A quarter turn of this part by hand locks a drone's folding arm in flight position. It turns in 12 mm bores through two cheeks, which lie from 25 to 33 mm either side of the middle. Between them sits the arm's hook, 48 mm wide, with a 12.3 mm round groove almost centred on the bores. Locked, the part must draw the hook tight against a rubber buffer and hold 3.5 kN, 4.9 kN at proof, without play or creeping open. Unlocked, it must let the hook pass; the hook's tip swings at a radius of 43.6 mm about a pivot 44 mm above and 6 mm to one side. Outside one cheek goes a 4 mm lever with a flatted 9.2 mm bore, held by an M4 screw and stopped by a pin in the cheek at either end of the quarter turn; outside the other, a wave spring 12.4 × 19 mm in 1.2 mm of room. Used in rain; 360 a year.

Tightening and releasing with one quarter turn calls for an eccentric with a flat. The middle is 10 mm in diameter, offset 0.95 mm, and cut away to the shaft's axis. Turned open, the flat lies 44 mm below the pivot and clears the hook by 0.4 mm. Shut, the eccentric stands 6° past its centre, so load holds it, with the lever against its stop pin.

Bending decides the rest. The middle is relieved to 9.6 mm except for an 8 mm land beside each cheek. Load then enters 9.05 mm from the cheek's middle: 1.76 kN × 9.05 mm = 15.9 N m, or 500 MPa on 32 mm³. At proof it is 700 MPa. Age-hardened 17-4PH yields at 1,000 MPa and resists rain. Radii of 1 mm end the waist, which is 50 mm long so that they lie outside the hook.

The 11.95 mm journals run in the bores. A 20 mm head holds the spring, and a flatted 9 mm seat with an M4 thread takes the lever.

CAD program (FreeCAD, mm):

```python
"""Lock shaft. A half-round eccentric in the middle: its two lands draw the arm's hook tight, its flat side lets it pass.

Drawn shut, with z = 0 midway between the cheeks and the lever's end toward +z; the pivot lies above, toward +y, and the hook pulls toward +x.
"""

import math
import FreeCAD as App
import Part
from FreeCAD import Vector

PITCH = {2: 0.4, 2.5: 0.45, 3: 0.5, 4: 0.7, 5: 0.8, 6: 1.0, 10: 1.0}  # M10 is the fine thread
LEAD_IN = 0.5


def sin(a):
    return math.sin(math.radians(a))


def cos(a):
    return math.cos(math.radians(a))


def polar(angle, r, t=0):
    """The point r along and t to the left of a direction."""
    return (r * cos(angle) - t * sin(angle), r * sin(angle) + t * cos(angle))


LOCK_D = 12
LOCK_PLAY = 0.05
CAM_D = 10
CAM_THROW = 0.95
CAM_SHUT = 160
CAM_LAND, CAM_RELIEF, CAM_RAMP, WAIST_R = 8, 0.2, 2, 1  # the hook bears only on a land beside each cheek, and the waist ends in radii
CAM_AT = polar(CAM_SHUT, CAM_THROW)
LOCK_HEAD_D, LOCK_HEAD_T, LOCK_SEAT_D, LOCK_SEAT_FLAT = 20, 2.5, 9, 3.2
LOCK_SPRING = (12.4, 19, 0.3, 1.2)
LEVER_T = 4
ROOT_W = 66
BOX = 48


def tapped(spot, d, depth):
    """Blind threads, with the tap drill three pitches deeper."""
    down = Vector(0, 0, -1)
    thread = Part.makeCylinder(d / 2, depth, spot, down)
    drill = Part.makeCylinder((d - PITCH[d]) / 2, depth + 3 * PITCH[d], spot, down)
    return thread.fuse(drill)


def reverse(spots):
    return [(a, -b) for a, b in spots]


def turned(profile, at=(0, 0)):
    """A profile of (radius, z) points, revolved about the upright axis through a point."""
    points = [Vector(at[0] + r, at[1], z) for r, z in profile]
    face = Part.Face(Part.makePolygon(points + points[:1]))
    solid = face.revolve(Vector(*at, 0), Vector(0, 0, 1), 360)
    if solid.Volume < 0:
        solid.reverse()
    return solid


LOCK_NECK, LOCK_SHOULDER, LOCK_WAIST, LOCK_THREAD = -ROOT_W / 2 - LOCK_SPRING[3], ROOT_W / 2 + 0.1, BOX + 2 * WAIST_R, 8.5
LOCK_END = LOCK_SHOULDER + LEVER_T - 0.2


def lock_outside():
    r, seat = (LOCK_D - LOCK_PLAY) / 2, LOCK_SEAT_D / 2
    return [(LOCK_HEAD_D / 2, LOCK_NECK - LOCK_HEAD_T), (LOCK_HEAD_D / 2, LOCK_NECK), (r, LOCK_NECK), (r, LOCK_SHOULDER - LEAD_IN), (r - LEAD_IN, LOCK_SHOULDER),
            (seat, LOCK_SHOULDER), (seat, LOCK_END - 0.3), (seat - 0.3, LOCK_END)]


def cam_outside():
    """About the eccentric's own axis: two lands, and the relief between them."""
    r, land = CAM_D / 2, BOX / 2 - CAM_LAND
    half = [(r, LOCK_WAIST / 2), (r, land), (r - CAM_RELIEF, land - CAM_RAMP)]
    return half + reverse(half)[::-1]


cam = cam_outside()
ends = (cam[-1], cam[0])
shaft = turned([(0, LOCK_NECK - LOCK_HEAD_T), *lock_outside(), (0, LOCK_END)])

waist = turned(cam + [(LOCK_D, z) for _, z in ends], CAM_AT)
corners = [e for e in waist.Edges
           if isinstance(e.Curve, Part.Circle)
           and abs(e.Curve.Radius - CAM_D / 2) < 1e-4
           and abs(abs(e.CenterOfMass.z) - LOCK_WAIST / 2) < 1e-4]
shaft = shaft.cut(waist.makeFillet(WAIST_R, corners))

recess = Part.makeBox(LOCK_D, 2 * LOCK_D, LOCK_WAIST, Vector(0, -LOCK_D, -LOCK_WAIST / 2))
corners = [e for e in recess.Edges if abs(e.Length - 2 * LOCK_D) < 1e-4]  # the edges along y
shaft = shaft.cut(recess.makeFillet(WAIST_R, corners))

shaft = shaft.cut(Part.makeBox(LOCK_D, LOCK_D, LEVER_T, Vector(LOCK_SEAT_FLAT, -LOCK_D / 2, LOCK_SHOULDER)))
shaft = shaft.cut(tapped(Vector(0, 0, LOCK_END), 4, LOCK_THREAD))

result = shaft.removeSplitter()
Part.show(result)
```
